Six tube legs carry a table for sheet stacks; design the plate that closes a leg at the floor. The leg is 50 x 50 with a 4 mm wall and 6 mm outer corner radii. Up to 12 kN comes down one leg onto a concrete floor. Two of the six feet drop over steel pins, 12 in diameter and standing 20 out of the floor on the leg's axis. The pins are set to suit each table, and they alone keep it from shifting. The table is lifted off and put back now and then. All six feet should be the same piece. The yearly need is 120.

Floor pressure decides whether the foot must be larger than the leg. At 50 x 50, less the pin hole, the foot has about 2,350 mm², so 12 kN gives 5 MPa, which a sound concrete floor takes. I therefore keep the leg's own outline, with 6 mm corners, and nothing sticks out to trip over.

The plate is 6 mm S235, laser-cut and welded to the leg's end. The central hole is 12.5 mm: half a millimetre of play lets the table drop over its pins and still holds it in place. A pin passes through the plate and stands 14 mm up inside the hollow leg.

On the other four feet the same hole vents the leg during welding, so one piece serves all six.

CAD program (CadQuery, mm):

```python
"""Table foot."""

import cadquery as cq

CAP_T = 6
LEG = 50
TABLE_R = 6
FOOT_HOLE = 12.5


def plate(w, h, thick, *holes, radius):
    """A plate on z = 0 with round corners; holes are (points, diameter)."""
    piece = cq.Workplane("XY").rect(w, h).extrude(thick).edges("|Z").fillet(radius)
    for points, d in holes:
        piece = piece.cut(cq.Workplane("XY").pushPoints(points).circle(d / 2).extrude(thick))
    return piece


def make_table_foot():
    return plate(LEG, LEG, CAP_T, ([(0, 0)], FOOT_HOLE), radius=TABLE_R)  # its hole vents the leg and takes a floor pin


result = make_table_foot()
```
